The turning plate of an indexing table. Depths are from its top face, angles from one roller pin.
- Tooling plate on top: eight M8 on a 170 mm circle, first at 31.5°; 10 mm dowels at 54° and 234°.
- Thrust bearing 160/200 below, its upper face 29 mm deep; a 200 mm seal runs just above it.
- Radial bearing's outer ring, 95 mm, 20 to 45 mm deep.
- Hold-down bearing 75/100 on a face 12 mm deep, inside a 155 mm cover ring with five M6 screws on a 140 mm circle.
- Ten roller pins from below on a 136 mm circle: shank 12.02 × 18 mm, each with an M5 screw up its middle. Underside there 46 mm deep.
- Housing collar 20.5 mm deep, out to 220 mm.
- Loads: 12,000 N down; 8,000 N sideways, 250 mm up; 6,200 N sideways on one pin.
- Station error 20 arcseconds. 400 a year.

Station error is settled by where the ten pin holes lie about the bearing seat. So the table is turned from tempered 42CrMo4 and ground, and the pin holes are bored from the ground seat. The tooling holes are then placed from the pin holes.

The tooling circle lies above the thrust bearing, with 29 mm of steel between, so weight goes straight down. The outer rim is 20 mm thick and runs 0.5 mm above the housing's collar.

A hub reaches down to 46 mm. It holds the radial bearing in a 94.96 mm seat, a press fit of 0.04 mm, and gives each pin a 19 mm deep hole. The drillings for the pins' M5 threads end 4.6 mm under the recess floor.

The cover's M6 threads stand midway between pins, since both patterns lie at nearly the same radius. The 155 mm recess takes the hold-down bearing and its cover below the top face.

The part in FreeCAD (millimetres):

```python
"""Table."""

import math
import FreeCAD as App
import Part
from FreeCAD import Vector

HEIGHT = 150
PRESS = 0.04
SLIP = 0.1
ROLLERS = 10
ROLLER_R = 68
PIN_D = 12
PIN_HOLE = 19
PIN_TAP = 8
THRUST = (160, 200, 7)
COUNTER = (75, 100, 6)
RADIAL = (70, 95, 25)
RIM_SEAL = (200, 212, 7)
TABLE_D, TABLE_T, LAND_D = 220, 20, RIM_SEAL[0]
TOOLING_R, TOOLING_AT, TOOLING_TAP, DOWEL_AT, DOWEL_D, DOWEL_DEPTH = 85, 31.5, 14, 54, 10, 15
COVER_D = 155
RECESS = 12
COVER_SCREW_R = 70
HUB_Z = 104
SEAT_Z = 114
COLUMN_Z = 130
COVER_TAP = 14
RECESS_Z = HEIGHT - RECESS
STEP_Z = SEAT_Z + THRUST[2]
RADIAL_SEAT = RADIAL[1] - PRESS
SCREWS = {4: (0.7, 4.5, 7, 8), 5: (0.8, 5.5, 8.5, 10), 6: (1, 6.6, 10, 11), 8: (1.25, 9, 13, 15), 10: (1.5, 11, 16, 18)}
UP, DOWN = Vector(0, 0, 1), Vector(0, 0, -1)


def circle_of(radius, count, start=0):
    angles = [math.radians(start + 360 * k / count) for k in range(count)]
    return [(radius * math.cos(a), radius * math.sin(a)) for a in angles]


def chamfered(points):
    """The corners (r, z) of a turned outline; a third number is the chamfer at that corner."""
    out = []
    for before, (r, z, *size), after in zip(points[-1:] + points, points, points[1:] + points[:1]):
        for u, v, *_ in (before, after) if size else ():
            share = size[0] / math.hypot(u - r, v - z)
            out.append((r + (u - r) * share, z + (v - z) * share))
        out += [] if size else [(r, z)]
    return out


def section(points):
    corners = [Vector(r, 0, z) for r, z in chamfered(points)]
    return Part.Face(Part.makePolygon(corners + corners[:1]))


def holes(z, direction, places, d, depth):
    return [Part.makeCylinder(d / 2, depth, Vector(x, y, z), direction) for x, y in places]


def threads(z, direction, places, size, depth):
    """Blind threads, drilled three pitches deeper."""
    pitch = SCREWS[size][0]
    return (holes(z, direction, places, size, depth)
            + holes(z, direction, places, size - pitch, depth + 3 * pitch))


ROLLER_PLACES = circle_of(ROLLER_R, ROLLERS)
TOOLING_HOLES, DOWEL_HOLES = circle_of(TOOLING_R, 8, TOOLING_AT), circle_of(TOOLING_R, 2, DOWEL_AT)
COVER_HOLES = circle_of(COVER_SCREW_R, 5, 90)
TABLE_OUTLINE = [(r, z - HEIGHT, *edge) for r, z, *edge in [
    (COUNTER[0] / 2 + 1, RECESS_Z), (COVER_D / 2, RECESS_Z), (COVER_D / 2, HEIGHT, 0.4), (TABLE_D / 2, HEIGHT, 1), (TABLE_D / 2, HEIGHT - TABLE_T, 0.5),
    (LAND_D / 2, HEIGHT - TABLE_T), (LAND_D / 2, STEP_Z, 1), ((THRUST[0] - SLIP) / 2, STEP_Z), ((THRUST[0] - SLIP) / 2, HUB_Z, 1),
    (RADIAL_SEAT / 2, HUB_Z, 0.5), (RADIAL_SEAT / 2, COLUMN_Z), (RADIAL[1] / 2 - 5, COLUMN_Z), (RADIAL[1] / 2 - 5, COLUMN_Z + 1), (COUNTER[0] / 2 + 1, COLUMN_Z + 1)]]

table = section(TABLE_OUTLINE).revolve(Vector(0, 0, 0), Vector(0, 0, 1), 360)
table = table.cut(threads(0, DOWN, TOOLING_HOLES, 8, TOOLING_TAP))
table = table.cut(holes(0, DOWN, DOWEL_HOLES, DOWEL_D, DOWEL_DEPTH))
table = table.cut(threads(-RECESS, DOWN, COVER_HOLES, 6, COVER_TAP))
table = table.cut(holes(HUB_Z - HEIGHT, UP, ROLLER_PLACES, PIN_D, PIN_HOLE))
table = table.cut(threads(HUB_Z - HEIGHT + PIN_HOLE, UP, ROLLER_PLACES, 5, PIN_TAP))

result = table
Part.show(result)
```
